- Carries a padded cuff behind a patient's lower leg, from a clamp on the outside of a robotic leg brace. Four per machine (two calf, two ankle), 480 a year.
- Datum: the clamp's centre. The calf cuff's holder sits 104 mm behind it and 181 mm across toward the patient; the ankle's 91 and 191 mm.
- Clamp: 32 mm long, gripping fore and aft. The rod's centre lies 8 mm off its mounting face.
- Holder: 20 mm wide, gripping across. Clamp and holder will be cut to suit the rod's section.
- Therapists shift the cuff by 15 mm across and 10 mm fore and aft. It must never turn on the rod or slide off.
- Worst load: the knee drive's 110 N m taken by the calf cuff alone, 155 mm below the knee: 710 N fore and aft.
- Sweat and disinfectant.

The cuff must slide but not turn, so the rod is square: 12 mm bright bar with one right-angle bend.

The load decides the steel. With the calf cuff shifted 15 mm farther from the clamp, 710 N at 196 mm bends the rod with 139 N m. On 288 mm³ that is 483 MPa in the straight leg, and about 580 MPa on the inside of the bend. Mild steel would yield, so it is 42CrMo4, hardened and tempered after bending, then zinc-plated. At this size the steel usually reaches 1100 MPa or more, and hydrogen from the plating bath could crack it later under load. So it is baked at about 200 °C for 12 hours, starting within four hours of plating.

The bend has a 24 mm centreline radius, twice the bar. The legs reach 140 and 225 mm from the corner. That gives both cuffs their adjustment, so one length serves calf and ankle.

A 3 mm hole 6 mm from each end takes a pin that keeps clamp and holder on. Both holes lie beyond the gripped length, where the rod carries no bending.

The model, in CadQuery:

```python
"""Shank rod.

The origin is the corner where the centrelines of the two legs would meet, not the clamp's centre.
x runs forward along the clamp's leg, y across toward the patient.
The clamp's centre lies at x = 104 for the calf and x = 91 for the ankle.
"""

import cadquery as cq

CUFF_ROD = 12
CUFF_ROD_R = 24
CUFF_ROD_ACROSS = 225
SHANK_ROD = 140
END_PIN = 6


def rod_pins(length):
    return [(length - END_PIN, 0), (0, CUFF_ROD_ACROSS - END_PIN)]


length = SHANK_ROD

half = CUFF_ROD / 2
result = (
    cq.Workplane("XY")
    .moveTo(-half, CUFF_ROD_ACROSS)
    .lineTo(-half, CUFF_ROD_R)
    .tangentArcPoint((CUFF_ROD_R, -half), relative=False)
    .lineTo(length, -half)
    .lineTo(length, half)
    .lineTo(CUFF_ROD_R, half)
    .tangentArcPoint((half, CUFF_ROD_R), relative=False)
    .lineTo(half, CUFF_ROD_ACROSS)
    .close()
    .extrude(half, both=True)
    .faces(">Z")
    .workplane(origin=(0, 0, 0))
    .pushPoints(rod_pins(length))
    .hole(3)
)
```
